A servo raises and lowers each leg of a small rover through a crank and a strut. This part makes the crank out of the servo's short bought arm.

- Servo arm: a flat face 7 mm wide, reaching 26 mm from the axis. It has an M3 screw on the axis and an M3 thread at 22 mm.
- Strut: its ball is bolted with M3 at 31 mm from the axis. The strut's line of force runs 11.5 mm outboard of the arm's face. The bolt's head, 5.7 mm across, sits on the servo side.
- Load: 131 N along the strut when the servo stalls with the leg lowered, of which 100 N acts square to the crank.
- The crank turns through 180° and must not work loose or creep.
- Dry use outdoors; forty a year.

The strut pulls well outboard of the crank, so twist and sideways bending govern. In 4 mm sheet the force acts 9.5 mm from the mid-plane: 131 N × 9.5 mm = 1.24 N m.

Taken wholly as bending at the 22 mm hole, where 6.9 mm of the 10 mm width remains, this gives 68 MPa. Bending in the plane adds 14 MPa. The 5052-H32 sheet yields at 193 MPa. A printed plastic crank would creep under such a load.

The outline is laser-cut: a 15 mm disc over the servo's axis, running into a straight arm with a round end. The three 3.1 mm holes are drilled in a jig, because two of them locate the crank on the servo arm and any slack there would show at the wheel. The strut's hole lies 5 mm beyond the servo arm's end, so the bolt's head clears the arm by about 2 mm. The part is anodised black.

CAD program (build123d, mm):

```python
"""Horn extension. The crank: two screws in close holes locate it on the horn's face and clamp it there, and its tip carries the strut's ball."""

from build123d import *

M3_CLOSE = 3.1
CRANK = 31
HORN_HOLE = 22
EXTENSION_HUB, EXTENSION_WIDTH = 15, 10
EXTENSION_THICK = 4


def arm_shape(hub, width, length):
    with BuildSketch() as shape:
        Circle(hub / 2)
        with Locations((length / 2, 0)):
            SlotCenterToCenter(length, width)
    return shape.sketch


with BuildPart() as extension:
    extrude(arm_shape(EXTENSION_HUB, EXTENSION_WIDTH, CRANK), EXTENSION_THICK)
    with Locations((0, 0), (HORN_HOLE, 0), (CRANK, 0)):
        Hole(M3_CLOSE / 2)

result = extension.part
```
